On each side of a drone, a flat strut that carries the canopy's tail is held to the equipment tray by a small post. Take the tray's top face and the strut's inner face as datums. The tray is 3 mm thick and has two 3.2 mm holes, 8 and 18 mm inboard of the strut. An M4 thumb screw comes through the strut 14 mm above the tray and reaches 6.2 mm past its inner face. It is undone at every battery change. The post passes through a notch in the canopy's rim, 16 mm wide and open up to 22 mm above the tray. A battery pack stands 25 mm inboard of the strut. A hard landing puts about 10 N on each post, in any direction. It gets wet at times. The yearly need is 120.

Ten newtons at 14 mm height is a small load, so the post can be plastic. PA12 printed from powder needs no tool for 120 a year and shrugs off water.

The block is 12 mm wide and 20 mm high, which leaves 2 mm to the notch on both sides and above, enough for a formed canopy that never lands in quite the same place. Its foot reaches 22 mm inboard and stops 3 mm short of the battery. The outer face lies flat on the strut, so the thumb screw pulls solid against it.

Nylon threads would wear out under a screw that is undone daily. I leave a 5 mm hole, 7.5 mm deep, for a brass M4 insert, with a 4.5 mm hole running on to 11 mm for the screw's end. The foot has two 2.3 mm pilot holes, 8 mm deep, for tapping screws from under the tray, since those stay put. Sloped corners above the foot and below the face save powder.

CAD program (CadQuery, mm):

```python
"""Strut post."""

import cadquery as cq

CLEAR = {2: 2.4, 2.5: 2.9, 3: 3.4, 4: 4.5}
PILOT = {2.2: 1.7, 2.9: 2.3}  # for tapping screws in nylon
PLATE_T = 3.04
FLOOR_Z = 165
DECK_T = 2
RAIL_H = 40
DECK_Z = FLOOR_Z + DECK_T + RAIL_H
ISOLATOR_H = 17
TRAY_Z = DECK_Z + DECK_T + ISOLATOR_H
TRAY_TOP = TRAY_Z + PLATE_T
STRUT_KNOB = (25, 243)
STRUT_X = 103

POST_SCREWS = (0, 10)
STRUT_POST_X = 85


def make_strut_post():
    """Reaches through the notch in the canopy's rim to the strut. The origin is on the tray's top face, at the inboard screw hole; x points outward, and the strut's inner face is at x = 18."""
    reach, height = STRUT_X - STRUT_POST_X, STRUT_KNOB[1] - TRAY_TOP
    return (
        cq.Workplane("XZ")
        .polyline([(-4, 0), (14, 0), (reach, 5), (reach, height + 6), (4, height + 6), (-4, 10)])
        .close()
        .extrude(6, both=True)
        .copyWorkplane(cq.Workplane("YZ", origin=(reach, 0, height)))
        .pushPoints([(0, 0)])
        .cboreHole(CLEAR[4], 5, 7.5, depth=11)
        .copyWorkplane(cq.Workplane("XY"))
        .pushPoints([(x, 0) for x in POST_SCREWS])
        .circle(PILOT[2.9] / 2)
        .cutBlind(8)
    )


result = make_strut_post()
```
